Discs of 33 x 2.4 mm slide forward on this plate inside a toy robot's head, 200,000 of which are built yearly. With z 0 on the sliding face, the origin in the head's middle and y forward, a striker's runner 3 mm wide and 1.6 mm deep occupies x 9, y -9.5 to 18.5 at rest and moves 9.9 mm back, striking home at each shot; the head's lower half offers 2 mm pins at (-20.5, -2), (1, -19) and (-9, 17), 3.8 mm posts that pass at (-21.3, 14) and (±16.8, -18.1), and 2.3 mm screws at (21.2, 8) and (-21.2, -9.7), inside a wall of 24.7 mm radius, which widens to over 26 mm at the screws. Below, a lever swings 14.5 degrees back about (-20.5, -2), rising past the plate beyond x 14 with its front edge at y 4.2, and a spring of up to 5.5 N hangs on 2.6 mm pegs, one fixed at (3, 17.35), one on the lever at (3, -1).

This is a flat track that also guides, stops and retains, so it is moulded in ABS rather than cut from sheet. The plate is 1.3 mm thick and 24.3 mm in radius, which leaves 0.4 mm to the head's wall.

The runner slides in a closed channel, 3.3 mm wide and 1.8 mm deep. Its round front end fits the runner's and takes the blow over a curved face. At the back it is 0.2 mm longer than the stroke needs.

Both spring pegs end in the plate: the fixed one in a 2.8 mm hole, the moving one in a curved slot 3.4 mm wide. With their tips covered, the hooks can't climb off.

The right rear is cut away beyond x 13.3, up to y 4.6, so the lever can rise and swing there. Small eyes round the two screws let the head's halves clamp the plate, and three 2.2 mm holes locate it.

The trough round the channel reaches 3.1 mm below the sliding face, and at full draw the lever's 45 degree ramp comes in under its lower right edge. A square edge would clear the ramp by only 0.06 mm, and the lever can lift by 0.2 mm, so it could rub there. The trough's lower rim therefore has a 0.5 mm chamfer, which widens the gap to over 0.5 mm and leaves the trough's corner thicker than its 1.3 mm walls.

The model, in CadQuery:

```python
"""Launcher floor."""

import math

import cadquery as cq

WALL = 1.3
PIN_D = 2
SOCKET_POST_D = 3.8
CLEAR_D = 2.5
BOSS_D = 4.6
SCREW_X, RIGHT_SCREW_Y, LEFT_SCREW_Y = 21.2, 8, -9.7
HEAD_SCREWS = ((SCREW_X, RIGHT_SCREW_Y), (-SCREW_X, LEFT_SCREW_Y))
FLOOR_PEGS = ((1, -19), (-9, 17))
HEAD_PINS = ((-21.3, 14), (16.8, -18.1), (-16.8, -18.1))
FLOOR_R = 24.3
SLIDE_PLAY = 0.2
PIVOT = (-20.5, -2)
SWING = 14.5
DRIVE_AT = (19, -1)
BUMPER_Y = 4.2
FLOOR_NOTCH_X = 13.3
RUNNER_X, RUNNER_W, RUNNER_H, RUNNER_Y, RUNNER_PLAY = 9, 3, 1.6, (-9.5, 18.5), 0.15
TROUGH_RIM = 0.5  # a chamfer that keeps the trough clear of the drawn lever's ramp
SPRING_WIRE = 0.45
SPRING_FITTED = 21.5
SPRING_X, SPRING_Y, HOOK_PEG_D = 3, -1, 2.6  # both pegs end in the floor, which keeps the hooks on


def swung(x, y, angle=SWING):
    """Where a point of the lever lies when it is drawn."""
    dx, dy = x - PIVOT[0], y - PIVOT[1]
    c, s = math.cos(math.radians(angle)), math.sin(math.radians(angle))
    return dx * c + dy * s + PIVOT[0], dy * c - dx * s + PIVOT[1]


STROKE = DRIVE_AT[1] - swung(*DRIVE_AT)[1]  # of the striker
HOOK_AT = (HOOK_PEG_D + SPRING_WIRE) / 2 + 0.05  # from the spring's end to the peg in its hook
ANCHOR_Y = SPRING_Y + SPRING_FITTED - 2 * HOOK_AT
FAR = 60


def runner_channel(wall=0):
    """The channel in which the striker's runner slides, or the trough round it. Its round front end takes the striker's blow."""
    back, front = RUNNER_Y[0] - STROKE - SLIDE_PLAY - wall, RUNNER_Y[1] + wall
    channel = (
        cq.Workplane("XY", origin=(RUNNER_X, (back + front) / 2, 0))
        .slot2D(front - back, RUNNER_W + 2 * (RUNNER_PLAY + wall), 90)
        .extrude(-RUNNER_H - SLIDE_PLAY - wall)
    )
    if wall:
        channel = channel.faces("<Z").edges().chamfer(TROUGH_RIM)
    return channel


def peg_slot_side(offset):
    """Start, middle and end of the arc that runs beside the spring peg's path, offset away from the pivot."""
    dx, dy = SPRING_X - PIVOT[0], SPRING_Y - PIVOT[1]
    k = 1 + offset / math.hypot(dx, dy)
    return [swung(PIVOT[0] + k * dx, PIVOT[1] + k * dy, angle) for angle in (0, SWING / 2, SWING)]


# The lever rises through this notch.
notch = (
    cq.Workplane("XY", origin=(FLOOR_NOTCH_X, BUMPER_Y + 2 * SLIDE_PLAY - FAR, 1))
    .rect(FAR, FAR, centered=False)
    .extrude(-WALL - 2)
    .edges("|Z")
    .fillet(WALL)
)

outer = peg_slot_side(HOOK_PEG_D / 2 + 2 * SLIDE_PLAY)
inner = peg_slot_side(-HOOK_PEG_D / 2 - 2 * SLIDE_PLAY)
peg_slot = (
    cq.Workplane("XY", origin=(0, 0, 1))
    .moveTo(*outer[0])
    .threePointArc(outer[1], outer[2])
    .tangentArcPoint(inner[2], relative=False)
    .threePointArc(inner[1], inner[0])
    .tangentArcPoint(outer[0], relative=False)
    .close()
    .extrude(-WALL - 2)
)

result = (
    cq.Workplane("XY")
    .circle(FLOOR_R)
    .extrude(-WALL)
    .pushPoints(HEAD_PINS)
    .circle(SOCKET_POST_D / 2 + 0.4)
    .cutThruAll()
    .cut(notch)
    .pushPoints(HEAD_SCREWS)
    .circle(BOSS_D / 2 + 0.2)
    .extrude(-WALL)
    .pushPoints(HEAD_SCREWS)
    .circle(CLEAR_D / 2)
    .cutThruAll()
    .pushPoints((PIVOT, *FLOOR_PEGS))
    .circle((PIN_D + SLIDE_PLAY) / 2)
    .cutThruAll()
    .pushPoints([(SPRING_X, ANCHOR_Y)])
    .circle((HOOK_PEG_D + SLIDE_PLAY) / 2)
    .cutThruAll()
    .cut(peg_slot)
    .union(runner_channel(WALL))
    .cut(runner_channel())
)
```
